On a tracked undercarriage, the front idler hangs between two slide blocks that move back to slacken the track or swallow a stone. Each block needs a guide below it and one above. Design one piece for all eight places; 1,600 are needed a year.

Measured from the idler's axle at rest and the track's middle:
- Blocks: from 43.5 to 68.5 out, from 28 below the axle to 47 above, from 36 ahead to 146 behind. Their upper edges are bevelled 6 mm.
- Travel: 70 back, and 20 forward as the track wears. The blocks enter from the front.
- Frame walls: inner faces 70 out. The frame's top plate lies 86 above the axle.
- A cross plate's front face stands 208 behind the axle, below the blocks, and ties into the lower guides.
- Load: about 8 kN up or down per block when steering, in mud.
- The frame isn't machined after welding; allow 1 mm of play above and below.

A straight guide with one working face can be plain square bar, so I saw it from 15 mm S355. A height of 16 mm would add nothing to the working face, and 15 x 16 mm isn't a usual stock size. At 262 mm long it starts 54 mm ahead of the axle and ends level with the cross plate's front face.

Standing 15 mm off the wall, it gives a block 13.5 mm of bearing width below. Above, the bevel leaves 7.5 mm.

The front end is mitred at 30°, so the working face starts 9 mm behind the tip and leads the block in. The saw makes that cut anyway, so it needs no second operation.

Only 23 mm remain between an upper rail and the top plate, too little for a welding torch. Every rail is therefore welded along its underside. On the upper rails that puts the bead beside the working face, where the block's bevel clears a flat 5 mm fillet.

CAD program (CadQuery, mm):

```python
"""Guide rail. Square bar; its front end is mitred to lead the slide block in along the face y = 0. It is tacked on a gauge and welded along its underside, where the torch has room.

Drawn as a lower rail; the upper ones are turned over. x = 0 is the tip, 54 ahead of the idler's axle, and x runs to the rear.
RAIL_X and TIE_X count from the undercarriage's middle, 504 behind that axle.
"""

import math
import cadquery as cq

TIE_X = -296
RAIL_W = 15
RAIL_H = 15
RAIL_X = -558
RAIL_LEAD = 30
RAIL_L = TIE_X - RAIL_X


def tan(degrees):
    return math.tan(math.radians(degrees))


rail = (
    cq.Workplane("XY")
    .polyline([(0, -RAIL_H), (RAIL_L, -RAIL_H), (RAIL_L, 0), (RAIL_H * tan(RAIL_LEAD), 0)])
    .close()
    .extrude(RAIL_W / 2, both=True)
)

result = rail
```
